This disc joins a geared slewing ring to the deck carrier of a robot that turns 600 kg racks.

All sizes are from the axis of rotation:
- Below: the ring's top face, with eight M8 threads on a 300 mm circle. The ring's own eight fixing screws, on a 224 mm circle, must stay reachable with the disc on.
- Above: the carrier, a flat plate that lies on the disc, held by M5 screws on a 132 mm circle. It must return to the same place each time.
- A camera looks up through the middle and needs 80 mm of clear sight. A 92 mm glass is bonded underneath.
- The drive pinion reaches in to a radius of 172.5 mm and must lift off past the disc.
- An 8 mm inductive sensor, 1.5 mm below at a radius of 77 mm, must find one home position.
- Peak torque 420 N m.

The carrier has to lie flat, so every screw head must sink into this disc. A countersink for M8 is 4.6 mm deep; in 8 mm plate that leaves 3.4 mm under the head. I cut the disc by laser from 6061-T6 at 330 mm diameter, 7.5 mm short of the pinion's teeth.

The 84 mm centre hole keeps the sight open and leaves a 4 mm ring for the glass to bond to. Eight holes of 50 mm lie on the 224 mm circle, half a pitch away from the disc's own screws. Turned by 22.5°, they bring a key to the ring's screws, and they save mass.

Two 8 mm dowels, pressed in 240 mm apart, locate the carrier. At peak torque each takes 420/0.24 = 1.75 kN, so the M5 screws only clamp. The home mark is a 12 mm hole, which the sensor sees as missing metal. Cut edges are broken by 0.4 mm for the hands and the coating.

CAD program (CadQuery, mm):

```python
"""Turntable."""

from math import cos, radians, sin
import cadquery as cq

EDGE_BREAK = 0.4  # chamfer on cut edges that a hand meets
DOWEL_GRIP = 0.02
OUTER_PCD = 300
TABLE_D = 330
TABLE_T = 8
TABLE_HOLE = 84
CARRIER_PCD = 132
DOWEL = (8, 20)
TABLE_DOWELS = [(0, -120), (0, 120)]
HOME_R = 77
HOME_ANGLE = 303


def polar(r, angle):
    return r * cos(radians(angle)), r * sin(radians(angle))


HOME_AT = polar(HOME_R, HOME_ANGLE)

SINKS = {3.4: 6.9, 5.5: 11.4, 9: 18.1}  # for ISO 10642 heads

blank = False

# plate with the openings that take a finger
table = (
    cq.Workplane("XY")
    .circle(TABLE_D / 2)
    .extrude(TABLE_T)
    .faces(">Z")
    .workplane(origin=(0, 0, 0))
    .hole(TABLE_HOLE)
    .polarArray(224 / 2, 22.5, 360, 8)
    .hole(50)
    .pushPoints([HOME_AT])  # mark for the home sensor
    .hole(12)
)
if not blank:
    table = table.faces("|Z").edges().chamfer(EDGE_BREAK)

# screw and dowel holes, left sharp
result = (
    table.faces(">Z")
    .workplane(origin=(0, 0, 0))
    .polarArray(CARRIER_PCD / 2, 22.5, 360, 8)
    .hole(5)
    .pushPoints(TABLE_DOWELS)
    .hole(DOWEL[0] - DOWEL_GRIP)
    .polarArray(OUTER_PCD / 2, 0, 360, 8)
    .cskHole(9, SINKS[9], 90)
)
```
